Pad the left half of a robot's forearm so that a 150 N contact is soft. Measure x forward from the elbow axis, y left and z up from the forearm's centre line. It meets a right half at y = 0. A fixed elbow cover ends at x = 262, while this cover turns. Inside are a 158 mm tube, its flange round x = 580, 178 wide and 162 high, and, round x = 860, a gear lid of radius 79 with its face at y = 99.8. M5 cover threads lie at x = 330 and 374 (y 13, z ±80), x = 718 (y 13, z ±79) and x = 315 (y 74, z 0). A hand 92 wide, which reaches 108 from its axis, swings about x = 860. A connector block stands on the lid at x 784 to 800, z ±30, 20 high, its plugs facing forward. An air fitting on its back reaches x = 766; from there a 6 mm hose runs rearward at z = -11, from y = 106.8 down to y = 103.3 in a clip at x = 664. A grease plug faces forward at y = 76, z = 0. Make 400 yearly, in green, for a dry hall.

Self-skinning polyurethane foam gives padding, surface and colour in one moulding, and its moulds are affordable at 400 a year.

The wall is 12 mm. The cover starts at x = 266, 4 mm clear of the elbow, as a round neck of radius 78 that can turn beside it. It widens to y = 127 over the gear lid and ends in a 95 mm radius about the hand's axis.

An opening to y = 48 leaves 2 mm beside the swinging hand. The side has a pocket 10 mm deep, 7 mm at its rear end, and the 96 x 72 mm window in its floor lets the connector block through. The block's top stays 7 mm below the foam around. The air hose behind the block sets the pocket's depth: at the window's rear edge the hose's top is at y = 109.8. Under a pocket 14 mm deep the floor's underside would be at y = 107, and the hose would press nearly 3 mm into the foam. With the floor at y = 117 its underside is at y = 111, 1.2 mm clear of the hose. So shallow a pocket has room for edges rounded by 5 mm at the rim and 4 mm at the floor. The price of the pocket is a floor only 6 mm thick, and 4.5 mm in the recess for a label.

Seven screws hold the cover. Each has a steel washer moulded in, a post down to the metal and a 12 mm well that hides its head. A 12 mm port reaches the grease plug.

The model, in CadQuery:

```python
"""Left forearm cover."""

import cadquery as cq

FOREARM = 860
FAR = 1000  # past every piece
SEAM, PAD_W, PAD_HOLE = 0.5, 26, 12  # half a seam; a screw's boss, its recess
SHOULDER = 6  # DIN 923 M5x6: the shoulder seats on the metal, the head on the insert
INSERT_BORE, INSERT_D, INSERT_T = 8.4, 20, 1.5  # a steel washer, moulded into the foam under each screw
GREASE_SEAT, GREASE_Y = 12, 76  # spot face of the grease plug

# The pad; the pocket's floor clears the air hose by 1.2
WALL = 12
WIDE, HIGH, EDGE_R = 127, 95, 40
TAPER = (90, 720)
NECK = [(266, 78), (288, 88), (325, 95), (365, 112), (420, 150)]
SLOT, SLOT_X = 48, 782
POCKET, POCKET_H, POCKET_Y, POCKET_R = (582, 884), 104, 117, 22
BLENDS, FLOOR = (4, 5), 6
LABEL = (160, 32, 1.5)
WINDOW = ((756, 852), (-36, 36))

BAND_R = 104
SQUEEZE = 0.2  # of O-rings and gaskets
CREST_Z = 80
WRIST_FACE, WRIST_R, GASKET, LID = 94, 79, 1, 5
LID_FACE = WRIST_FACE + GASKET * (1 - SQUEEZE) + LID
CREST_SCREWS = [(x, 13, way * z) for x, z in ((330, CREST_Z), (374, CREST_Z), (718, WRIST_R)) for way in (1, -1)]
SIDE_SCREW = (315, 74, 0)


def rounded(x, level, size, r, depth):
    """A block with round corners, from a level along +y."""
    return cq.Workplane("XZ", origin=(x, level, 0)).rect(*size).extrude(-depth).edges("|Y").fillet(r)


def pocket_room(inset, floor):
    """The pocket in the side, wider toward the outside."""
    long = POCKET[1] - POCKET[0] + 2 * inset
    outline = cq.Sketch().rect(POCKET_H + 2 * inset, long).vertices().fillet(POCKET_R + inset)
    return (
        cq.Workplane("ZX", origin=(sum(POCKET) / 2, floor, 0))
        .placeSketch(outline)
        .extrude(2 * WALL, taper=-25)
    )


def forearm_skin(inset=0):
    floor = POCKET_Y - FLOOR * inset / WALL
    root, wide, r = NECK[0][0], WIDE - inset, HIGH - inset
    near = SEAM - inset

    # The outline from the side: square at the rear, round about the hand's axis.
    skin = (
        cq.Workplane("XZ", origin=(0, near, 0))
        .moveTo(root, -r)
        .lineTo(FOREARM, -r)
        .threePointArc((FOREARM + r, 0), (FOREARM, r))
        .lineTo(root, r)
        .close()
        .extrude(-(wide + 1 - near))
    )
    plan = (
        cq.Workplane("XY")
        .moveTo(root - WALL, -wide)
        .lineTo(FAR, -wide)
        .lineTo(FAR, wide)
        .lineTo(TAPER[1], wide)
        .tangentArcPoint((root - WALL, TAPER[0] - inset), relative=False)
        .close()
        .extrude(HIGH + 1, both=True)
    )
    skin = skin.intersect(plan)
    skin = (
        skin.edges()
        .filter(lambda e: e.BoundingBox().xlen > 1 and e.Center().y > TAPER[0] / 2)
        .fillet(EDGE_R - inset)
    )

    neck = [(x, radius - inset) for x, radius in NECK]
    around = (
        cq.Workplane("XZ")
        .moveTo(*neck[0])
        .spline(neck[1:], includeCurrent=True)
        .lineTo(root - 1, neck[-1][1])
        .lineTo(root - 1, neck[0][1])
        .close()
        .revolve(360, (0, 0, 0), (1, 0, 0))
    )
    skin = skin.cut(around).cut(pocket_room(inset, floor))
    if not inset:
        skin = (
            skin.edges()
            .filter(
                lambda e: min(v.Y for v in e.Vertices()) > floor + 1
                and abs(e.Center().z) < POCKET_H / 2 + 7
                and e.Center().x > POCKET[0] - 7
            )
            .fillet(BLENDS[1])
        )
        skin = (
            skin.faces(cq.selectors.NearestToPointSelector((sum(POCKET) / 2, floor, 0)))
            .edges()
            .fillet(BLENDS[0])
        )
    return skin


def rod(place, d, a, b):
    return cq.Workplane(place).workplane(offset=a).circle(d / 2).extrude(b - a)


def screw_well(spot, up):
    """The hole in the pad over a thread, the room of its insert, and the well in which the head sinks."""
    place = cq.Plane(origin=spot, xDir=(1, 0, 0), normal=up)
    return (
        rod(place, INSERT_BORE, -1, SHOULDER)
        .union(rod(place, INSERT_D, SHOULDER - INSERT_T, SHOULDER))
        .union(rod(place, PAD_HOLE, SHOULDER, FAR / 2))
    )


# The inside, less a post over each thread, run along the pull into the wall
room = forearm_skin(WALL)
for x, y, z in CREST_SCREWS:
    boss = cq.Workplane("XY").box(PAD_W, FAR / 2, FAR / 2, centered=(True, False, False))
    room = room.cut(boss.translate((x, y - PAD_W / 2, z if z > 0 else z - FAR / 2)))
room = room.cut(cq.Workplane("XY").box(PAD_W, FAR / 2, PAD_W, centered=(True, False, True)).translate(SIDE_SCREW))

cover = forearm_skin().cut(room)

# Openings for the hand and the window, and the label's recess
slot_end = FOREARM + 2 * BAND_R
cover = cover.cut(
    cq.Workplane("XY").box(slot_end - SLOT_X, 2 * SLOT, 4 * BAND_R).translate(((SLOT_X + slot_end) / 2, 0, 0))
)
(x0, x1), (z0, z1) = WINDOW
cover = cover.cut(rounded((x0 + x1) / 2, LID_FACE, (x1 - x0, z1 - z0), 4, 4 * WALL))
long, high, deep = LABEL
cover = cover.cut(rounded(x0 - long / 2 - 10, POCKET_Y - deep, (long, high), 2, WALL))

# Cover screws
for spot in CREST_SCREWS:
    cover = cover.cut(screw_well(spot, (0, 0, 1 if spot[2] > 0 else -1)))
cover = cover.cut(screw_well(SIDE_SCREW, (0, 1, 0)))

# Port of the grease plug
port = (
    cq.Workplane("YZ", origin=(FOREARM + HIGH, GREASE_Y, 0))
    .circle(GREASE_SEAT / 2)
    .extrude(1.5 * WALL, both=True)
)

result = cover.cut(port)
```
